An encoder with a 58 mm round flange, 3 mm thick, has to be held against a flat motor cover and still be free to turn until it is tightened. The cover has M3 threads 34.2 mm from the encoder's axis; from the cover's face the flange fills the first 3 mm, a groove with a 52 mm floor the next 3 mm, and behind it the body is 62 mm across. The shaft coupling can pass on 0.4 N m, about 3.4 N at each of four holding points, and 6,000 pieces are needed a year in a dusty place at up to 100 °C.

The load is tiny, so what matters is that the clamp always pinches the flange and is easy to fit. A round piece needs no alignment and comes complete off a bar lathe; 303 stainless cuts cleanly and needs no coating.

- A 15 mm lip, 2 mm thick, enters the 3 mm groove. From 34.2 mm it reaches in to 26.7 mm, which gives 2.3 mm of grip on the flange and 0.7 mm of air to the groove's floor.
- The 10 mm boss passes the flange's rim with 0.2 mm to spare.
- The boss is 2.8 mm high against a 3 mm flange. The lip therefore bears on the flange before the boss can touch the cover.
- A 3.4 mm hole takes the M3 screw, and small chamfers help the lip into the groove.

The part in FreeCAD (millimetres):

```python
"""Encoder clamp, drawn on its screw's axis: the screw's head sits on the lip at z = 0, and the boss points up to the cover, whose face lies at z = 5."""

import FreeCAD as App
import Part
from FreeCAD import Vector

NIP = 0.2  # what a clamp holds stands this much proud of the clamp's seat
CLEAR = {2: 2.4, 2.5: 2.9, 3: 3.4, 4: 4.5, 5: 5.5, 6: 6.6, 8: 9}  # ISO 273
SYNCHRO_T = 3
CLAMP_LIP = 2
ENCODER_CLAMP_SECTION = [(CLEAR[3], 0), (15, 0, 0.3), (15, CLAMP_LIP), (10, CLAMP_LIP), (10, CLAMP_LIP + SYNCHRO_T - NIP, 0.3), (CLEAR[3], CLAMP_LIP + SYNCHRO_T - NIP)]


def outline_of(section):
    """A section's corners as points on the XZ plane, with chamfers worked in."""
    points, out = [Vector(c[0] / 2, 0, c[1]) for c in section], []
    for k, (corner, here) in enumerate(zip(section, points)):
        if len(corner) == 2:
            out.append(here)
            continue
        for p in (points[k - 1], points[(k + 1) % len(points)]):
            out.append(here + (p - here).normalize() * corner[2])
    return out


def half_section(section):
    points = outline_of(section)
    return Part.Face(Part.makePolygon(points + points[:1]))


def make_encoder_clamp():
    return half_section(ENCODER_CLAMP_SECTION).revolve(Vector(0, 0, 0), Vector(0, 0, 1), 360)


result = make_encoder_clamp()
Part.show(result)
```
